The removable floor of a box 250 mm long and 124.2 mm wide inside carries an actuator, whose rear pin sits 33 mm above the sheet and pushes with 170 N, and an upright 80 x 60 mm circuit board with a buzzer; 600 are needed a year. From the box's rear and middle line, M4 nuts wait at 14 mm, 32 and 45 either side, at 226 mm, 54 either side, and at 236 mm, 45 either side; the actuator's two 4.76 mm lugs have 16 mm tabs centred at 40.5 mm, 12.8 either side. The actuator fills the middle 45 mm, its cable needs a fixing 82.5 mm above the floor's underside, and its rod drives a 44 mm wide fork that swings down just ahead of the front edge and must keep 25 mm from the floor for fingers.

The actuator and the board share this one sheet, so it can be fitted out on the bench and lifted into the box. It is 2.66 mm aluminium, laser-cut and folded once: a 92 mm long tab stands up on the near side, because the actuator fills the middle. The tab holds the board on four standoffs and, higher up, the cable's clip.

The rear holes are round, 4.5 mm, and take the thrust. The front ones are slots with 2 mm of extra length, which take up bending and welding errors between the two walls.

A full floor would come within about 19 mm of the fork as it swings past. The front is therefore cut back to 214 mm over a width of 76 mm. Two slots locate the actuator's lugs for welding. Nine vents of 44 x 4 mm, from 158 to 202 mm from the rear, let the buzzer be heard. The model cuts them after it adds the tab with its strip of floor: cut earlier, they would be filled again up to 199 mm, and only 3 mm of each would stay open.

The model, in build123d:

```python
"""Base."""

import math
from build123d import *

SHELL_T = 1.9
SHEET_T = 2.66
PLATE_T = 4.76
TENON_PLAY = 0.2  # of the tabs that locate welded plates in their slots
SET_PLAY = 2  # extra length of the screw slots that take up bending and welding
M4_CLEAR = 4.5
M4_CLINCH = 5.4
STANDOFF_D = 4.2
BOX_L = 250
BOX_W = 128
BASE_Z, BASE_PLAY = 3, 0.5
BASE_W = BOX_W - 2 * (SHELL_T + BASE_PLAY)
BASE_SCREW_X, BASE_SCREW_Y = 14, 32
VENT_X, VENT_L, VENT_W, VENT_PITCH, VENTS = 180, 44, 4, 10, 9  # in the base, for the buzzer's sound
FRONT_X = 214
FRONT_SCREW_Y = 54
BAY_W = 76
BAY_R = 6
FOOT_Y = 45  # in line with the base's rear screws
BRACKET_R = 4
LUG_Y = 10.4
ANCHOR_X = 44.5
TENON_L, TENON_X = 16, -4
TAB_X, TAB_L, TAB_Y, TAB_TOP = 153, 92, 57, 102
RELIEF_W, RELIEF_PAST = 3, 2
BOARD_Z = 46
BOARD_HOLES = 72, 52
CLIP_X, CLIP_Z = 119, 96  # the actuator's cable
CLIP_HX = 10.5  # from the cable's axis to the screw


def sin(degrees):
    return math.sin(math.radians(degrees))


def cos(degrees):
    return math.cos(math.radians(degrees))


class Fold:
    """The middle line of a bent sheet. A step is a straight length, or (angle to the left, inside radius)."""

    def __init__(self, start, heading, t, steps):
        self.t, self.steps = t, steps
        self.stations = [(Vector(*start), heading)]
        for step in steps:
            self.stations.append(self.advance(*self.stations[-1], step))

    def advance(self, at, heading, step, share=1):
        if not isinstance(step, tuple):
            return at + Vector(cos(heading), sin(heading)) * step * share, heading
        angle, radius = step[0] * share, step[1] + self.t / 2
        chord, way = 2 * radius * sin(abs(angle) / 2), heading + angle / 2
        return at + Vector(cos(way), sin(way)) * chord, heading + angle

    def edges(self, left):
        """The line that runs so far to the left of the middle."""
        def beside(at, heading):
            return at + Vector(-sin(heading), cos(heading)) * left

        with BuildLine() as line:
            for station, step in zip(self.stations, self.steps):
                a, b, c = (beside(*self.advance(*station, step, share)) for share in (0, 0.5, 1))
                if isinstance(step, tuple):
                    ThreePointArc(a, b, c)
                else:
                    Line(a, c)
        return line.wire()

    def section(self, skin=0):
        """The sheet, seen along its bends, or only a skin of its left face."""
        sides = self.t / 2, self.t / 2 - (skin or self.t)
        left, right = (self.edges(side) for side in sides)
        with BuildSketch() as section:
            with BuildLine():
                add([left, right])
                for at, heading in (self.stations[0], self.stations[-1]):
                    Line(*[at + Vector(-sin(heading), cos(heading)) * side for side in sides])
            make_face()
        return section.sketch


FRONT_BACK = FRONT_X - SHELL_T  # the front wall's inner face
BASE = Fold((BASE_W / 2, SHEET_T / 2), 180, SHEET_T,
            [BASE_W / 2 + TAB_Y - 2 * SHEET_T, (-90, SHEET_T), TAB_TOP - BASE_Z - 2 * SHEET_T])
SIDES = (-1, 1)  # near, far
BASE_SCREWS = [(x, s * y) for x, y in ((BASE_SCREW_X, BASE_SCREW_Y), (FRONT_BACK + BASE_SCREW_X, FRONT_SCREW_Y)) for s in SIDES]
FEET = [(x, s * FOOT_Y) for x in (BASE_SCREW_X, BOX_L - BASE_SCREW_X) for s in SIDES]
BOARD_SCREWS = [(a * BOARD_HOLES[0] / 2, b * BOARD_HOLES[1] / 2) for a in SIDES for b in SIDES]

with BuildPart() as base:
    with BuildSketch():
        Rectangle(BOX_L, BASE_W, align=(Align.MIN, Align.CENTER))
        with Locations((BOX_L, 0)):
            RectangleRounded(2 * (BOX_L - FRONT_X), BAY_W, BAY_R, mode=Mode.SUBTRACT)
        with Locations((TAB_X, -BASE_W / 2)):  # room for the tab, with a relief at each end
            RectangleRounded(TAB_L + 2 * RELIEF_W, BASE_W - 2 * (TAB_Y - 2 * SHEET_T - RELIEF_PAST), RELIEF_W / 3, mode=Mode.SUBTRACT)
        with Locations(*BASE_SCREWS[:2], *FEET[:2]):  # the rear screws take the actuator's thrust
            Circle(M4_CLEAR / 2, mode=Mode.SUBTRACT)
        with Locations(*BASE_SCREWS[2:], *FEET[2:]):
            SlotCenterToCenter(SET_PLAY, M4_CLEAR, mode=Mode.SUBTRACT)
        with Locations(*[(ANCHOR_X + TENON_X, s * (LUG_Y + PLATE_T / 2)) for s in SIDES]):
            Rectangle(TENON_L + TENON_PLAY, PLATE_T + TENON_PLAY, mode=Mode.SUBTRACT)
    extrude(amount=SHEET_T)
    extrude(Plane.YZ.offset(TAB_X) * BASE.section(), amount=TAB_L / 2, both=True)
    with BuildSketch():  # the vents, cut after the tab's strip of floor, which would fill them
        with Locations((VENT_X, 0)):
            with GridLocations(0, VENT_PITCH, 1, VENTS):
                SlotOverall(VENT_L, VENT_W)
    extrude(amount=SHEET_T, mode=Mode.SUBTRACT)
    fillet(base.edges().filter_by(Axis.Y).group_by(Axis.Z)[-1], BRACKET_R)
    tips = base.edges().filter_by(Axis.Z).group_by(Axis.X)[-1]
    fillet(tips.filter_by_position(Axis.Y, -BAY_W / 2 - 1, BAY_W / 2 + 1), BAY_R)
    with BuildSketch(Plane.XZ):
        with Locations(*[(TAB_X + x, BOARD_Z - BASE_Z + z) for x, z in BOARD_SCREWS]):
            Circle(STANDOFF_D / 2)
        with Locations((CLIP_X, CLIP_Z - CLIP_HX - BASE_Z)):
            Circle(M4_CLINCH / 2)
    extrude(amount=BOX_W, mode=Mode.SUBTRACT)

result = base.part
```
